A winch drum with 16 mm flanges, 16 mm long, carries two 0.8 mm cords that go slack when it spins free, and this piece must keep them on it; the datum is the drum's axis at mid-length, with angles from the module's long axis, turning outward. The cords run off tangentially from a 4.4 mm radius, at 259° from a bay centred 4.35 mm to the left and at 76° from one as far to the right, both 5.7 mm wide, and the drum's 1.5 mm cross pin must be driven out along 135° at mid-length. Around it the frame offers two end seats 17 mm apart, which a spring presses together with 48 N and which must not close on the drum, a saddle of 19.3 mm bore with a 2.7 mm groove at 90°, and a 3 mm steel pin parallel to the axis, 11.9 mm out at 337°, round whose left half the left cord bends; twelve a year are needed.

A slack cord escapes wherever it finds a gap wider than itself. So the guard is a closed sleeve whose bore clears the flanges by 0.35 mm, less than half the cord's thickness. Its wall is 1.2 mm, and at 19.1 mm outside it fits the saddle.

It is 16.9 mm long, so it drops between the seats and then props them. The drum, at 16 mm, stays free. The 48 N load the sleeve's ring with only about 1 MPa. Both ends are chamfered by 0.4 mm.

A slot 2.4 mm wide and 5.3 mm long lets each cord out along its tangent, over nearly the whole bay, so that it can wander as it winds. A 2.4 mm tongue in the saddle's groove and a lug round the right half of the steel pin, clear of the left cord, stop the sleeve from turning. Holes of 2.3 mm through both walls let a punch drive the drum's pin out.

Sintering PA12 upright keeps the bore round.

The model, in FreeCAD:

```python
"""Cord guard. A sleeve all round the drum, closer to its flanges than a cord is thick, with a slot for each cord. It also props the frame's two end seats against the spring that presses them together."""

import math
import FreeCAD as App
import Part
from FreeCAD import Vector

LEAD_IN = 0.4
CORD_D = 0.8  # twelve-strand UHMWPE braid that breaks at 900 N
FLOOR = 51.5  # the module's foot, from the middle of the machine
HUB_TOP = 54.5
CAP_T = 3
GUIDE_R = 16.5
GUIDE_L = 3.6
PIVOT = (-7, 13.5)
LEAN = 19.5  # of the motor
CRADLE_PIVOT = (-6, 24)
MODULE = 0.8
PINION_TEETH = 23
GEAR_TEETH = 34
MESH_ANGLE = 184.5  # from the motor's axis to the drum's, without the lean
DRUM_D = 8
DRUM_FLANGE = 16
DRUM_BAY = 5.7
DRUM_RIB = 3
DRUM_PIN_D = 1.5
DRUM_PIN_TEETH = 6.5  # from the mesh to the pin, where it has a free way out at both ends
GUARD_GAP, GUARD_WALL, GUARD_HALF, GUARD_TONGUE = 0.35, 1.2, 8.45, 2.4
CORD_PIN = (-13.9, -9.8)
CORD_PIN_D = 3


def polar(r, angle, centre=(0, 0)):
    return centre[0] + r * math.cos(math.radians(angle)), centre[1] + r * math.sin(math.radians(angle))


def heading(start, end):
    return math.degrees(math.atan2(end[1] - start[1], end[0] - start[0]))


def turned(point, angle, centre=(0, 0)):
    return polar(math.hypot(*point), heading((0, 0), point) + angle, centre)


BAY_ANGLE = math.degrees(math.atan(math.sqrt(2)))  # from the module's outward axis to that of the right cord's guide eye
MOTOR_AXIS = turned(CRADLE_PIVOT, LEAN + 180, PIVOT)
DRUM_AXIS = polar(MODULE * (PINION_TEETH + GEAR_TEETH) / 2, LEAN + MESH_ANGLE, MOTOR_AXIS)
DRUM_BAYS = [side * (DRUM_RIB + DRUM_BAY) / 2 for side in (-1, 1)]
DRUM_ANGLE = LEAN + MESH_ANGLE - 360 * DRUM_PIN_TEETH / GEAR_TEETH
GUARD_R = DRUM_FLANGE / 2 + GUARD_GAP + GUARD_WALL
WIND_R = (DRUM_D + CORD_D) / 2
PIN_AXIS = turned(CORD_PIN, LEAN, MOTOR_AXIS)
PIN_WRAP_R = (CORD_PIN_D + CORD_D) / 2
NEAR_EYE = turned((HUB_TOP + CAP_T - GUIDE_L, -GUIDE_R), 90 + BAY_ANGLE, (0, -FLOOR))
CORD_LEAVE = [(heading(DRUM_AXIS, to) - math.degrees(math.acos((WIND_R - r) / math.dist(DRUM_AXIS, to)))) % 360 for to, r in ((PIN_AXIS, PIN_WRAP_R), (NEAR_EYE, 0))]


def make_dowel(d, length, edge=0.3):
    pin = Part.makeCylinder(d / 2, length)
    return pin.makeChamfer(edge, [e for e in pin.Edges if isinstance(e.Curve, Part.Circle)])


def make_profile(z):
    x = GUARD_TONGUE / 2
    foot = math.sqrt(GUARD_R**2 - x**2)
    top = GUARD_R + GUARD_TONGUE
    r = 0.5
    bend = r * (1 - math.sqrt(0.5))
    right, left = Vector(x, foot, z), Vector(-x, foot, z)
    right_side, right_top = Vector(x, top - r, z), Vector(x - r, top, z)
    left_side, left_top = Vector(-x, top - r, z), Vector(-x + r, top, z)
    curves = [
        Part.Arc(left, Vector(0, -GUARD_R, z), right),
        Part.LineSegment(right, right_side),
        Part.Arc(right_side, Vector(x - bend, top - bend, z), right_top),
        Part.LineSegment(right_top, left_top),
        Part.Arc(left_top, Vector(-x + bend, top - bend, z), left_side),
        Part.LineSegment(left_side, left),
    ]
    return Part.Face(Part.Wire([c.toShape() for c in curves]))


pin = Vector(PIN_AXIS[0] - DRUM_AXIS[0], PIN_AXIS[1] - DRUM_AXIS[1], 0)
guard = make_profile(-GUARD_HALF).extrude(Vector(0, 0, 2 * GUARD_HALF))
guard = guard.makeChamfer(LEAD_IN, [e for e in guard.Edges if abs(abs(e.CenterOfMass.z) - GUARD_HALF) < 1e-4])
guard = guard.fuse(make_dowel(6.4, GUARD_HALF, LEAD_IN).translated(pin)).removeSplitter()

through = 4 * GUARD_R
down = Vector(0, 0, -through / 2)
guard = guard.cut(Part.makeCylinder(CORD_PIN_D / 2 + 0.1, through, pin + down))
guard = guard.cut(Part.makeCylinder(GUARD_R - GUARD_WALL, through, down))

# through both walls: the drum's pin is punched in at one and out at the other
across = Vector(*polar(1, DRUM_ANGLE), 0)
guard = guard.cut(Part.makeCylinder(DRUM_PIN_D / 2 + 0.4, through, across * (-through / 2), across))

for angle, z in zip(CORD_LEAVE, DRUM_BAYS):
    width, height = 3 * CORD_D, DRUM_BAY - 0.4
    corner = Vector(WIND_R + CORD_D / 2 - width / 2, GUARD_R / 2, z - height / 2)
    slot = Part.makeBox(width, GUARD_R, height, corner)
    guard = guard.cut(slot.rotated(Vector(0, 0, 0), Vector(0, 0, 1), angle))

result = guard.removeSplitter()
Part.show(result)
```
